The case holds four pouch cells and slides into a drone's tunnel by hand. Take the joint with the pack's front face as zero and measure inward, about the pack's centre line.

The tunnel's rails stand 45.6 mm apart at 6 and 43.1 apart at 107, on all four sides. End stops are at 113.8. The cells form a block 39 wide, 38 high and 100 long, starting at 5.8, with its middle 0.6 below centre. Behind them come a spacer 39.9 square and a circuit board 38.5 square, whose rear face is at 110.2 and must be held there. The board's socket, 14 by 7, faces the tunnel's plug 6 above centre.

A catch on each side, 10 tall at mid-height, reaches 5.15 past the joint. The tunnel's mouth has a notch on the right, 7.8 above centre, 4.4 high and reaching 26.1 out from the centre line, so that the pack can't go in upside down.

The cells weigh 360 g and press with about 70 N in a hard landing. The enclosure must be self-extinguishing. We need 2,000 a year.

Rails that close in along the tunnel suit a deep moulded cup, since its long core needs draft anyway. The case is PC V0, tough and self-extinguishing, with 1.2 mm walls. It is 45 square at the mouth and tapers by 0.6 degrees a side to about 42.6 at the floor. Play at the rails falls from almost 0.4 near the mouth to about 0.15 at the plug, so the socket arrives in line. A bevel at the closed end helps it to start.

At the narrow end the cells still have 0.7 a side and 0.6 below, and the spacer has about 0.2 all round. Eight pads, 2.4 high, stand on the floor at the board's edges and hold its rear face at 110.2.

A rib 3.2 high runs down the right side to match the notch, and narrows from 3.2 to 1.2 so that it draws from the mould. The floor has a 14.3 by 7.3 opening for the socket. Notches in the rim give the catches at least 0.2 behind, above and below. The sprue feeds the middle of the floor, so the plastic runs up all four walls. The solid rib, up to 3.2 thick on a 1.2 wall, fills ahead of them and cools last. It will sink a little, which its loose fit in the notch and the room round the cells allow.

The part in CadQuery (millimetres):

```python
"""Battery case. Y runs inward, with the joint at y = -54.3; x and z start at the pack's centre line.

BATTERY_Z and PLUG_Z are heights in the drone; only their difference counts here.
"""

import math
import cadquery as cq

DRAFT, DEEP_DRAFT = 1, 0.6  # degrees: usual, and on long cores
TAPER_Y = 52
BATTERY_Z = 116
BATTERY_W = 45
BATTERY_R = 3.7
CASE_WALL = 1.2
KEYING_Z, KEYING_W, KEYING_H = 7.8, 3.2, 3.2  # a rib on one side lets the pack in one way round only
SPLIT_Y = -54.3
BATTERY_END_Y = 59.5
CATCH_H = 10
CATCH_BACK_Y = -49.15
CELL_T = 9.5
CELL_L = 100
CELL_Y = -48.5
SPACER_H = 2.8
PACK_T = 1.6
PACK_BOARD_Y = CELL_Y + CELL_L + SPACER_H
PLUG_Z = 122


def tan(angle):
    return math.tan(math.radians(angle))


def oblong(y, w, h, x=0, z=0, r=0):
    """An upright section at y, centred on x and z, with its corners rounded."""
    sketch = cq.Sketch().rect(w, h)
    if r:
        sketch = sketch.vertices().fillet(r)
    return sketch.moved(cq.Location((x, z, -y)))


def skin(*sketches):
    """A ruled loft through the sketches."""
    return cq.Workplane("XZ").placeSketch(*sketches).loft(ruled=True)


def pad(at, w, h, depth, r=0, draft=DRAFT):
    """A block or pocket that stands at a point, runs along y by its signed depth and narrows by its draft."""
    x, y, z = at
    less = 2 * abs(depth) * tan(draft)
    return skin(oblong(y, w, h, x, z, r), oblong(y + depth, w - less, h - less, x, z, r))


def pack_section(y, inset=0):
    w = BATTERY_W - 2 * (inset + (y - SPLIT_Y) * tan(DEEP_DRAFT))
    return oblong(y, w, w, r=BATTERY_R - inset)


def keying_section(y, w):
    x = (BATTERY_W + KEYING_H - 0.5) / 2 - (y - SPLIT_Y) * tan(DEEP_DRAFT)
    return oblong(y, KEYING_H + 0.5, w, x, KEYING_Z)


floor = BATTERY_END_Y - CASE_WALL
case = skin(pack_section(SPLIT_Y), pack_section(floor), pack_section(BATTERY_END_Y, 0.7))
case = case.cut(skin(pack_section(SPLIT_Y, CASE_WALL), pack_section(floor, CASE_WALL)))

# catch windows
for side in (-1, 1):
    at = (side * (BATTERY_W / 2 + 0.2), SPLIT_Y, 0)
    case = case.cut(pad(at, 5.6, CATCH_H + 0.6, CATCH_BACK_Y + 0.2 - SPLIT_Y))

case = case.cut(pad((0, floor, PLUG_Z - BATTERY_Z), 14.3, 7.3, CASE_WALL, 0.5))
case = case.union(skin(keying_section(SPLIT_Y, KEYING_W), keying_section(TAPER_Y - 1, KEYING_W - 2)))

seat_h = floor - PACK_BOARD_Y - PACK_T
for x in (-38.6 / 2, 38.6 / 2):  # seats that hold the battery board against the spacer
    for z in (-CELL_T, CELL_T):
        case = case.union(pad((x, floor, z), 2.8, 1.2, -seat_h))
        case = case.union(pad((z, floor, x), 1.2, 2.8, -seat_h))

result = case
```
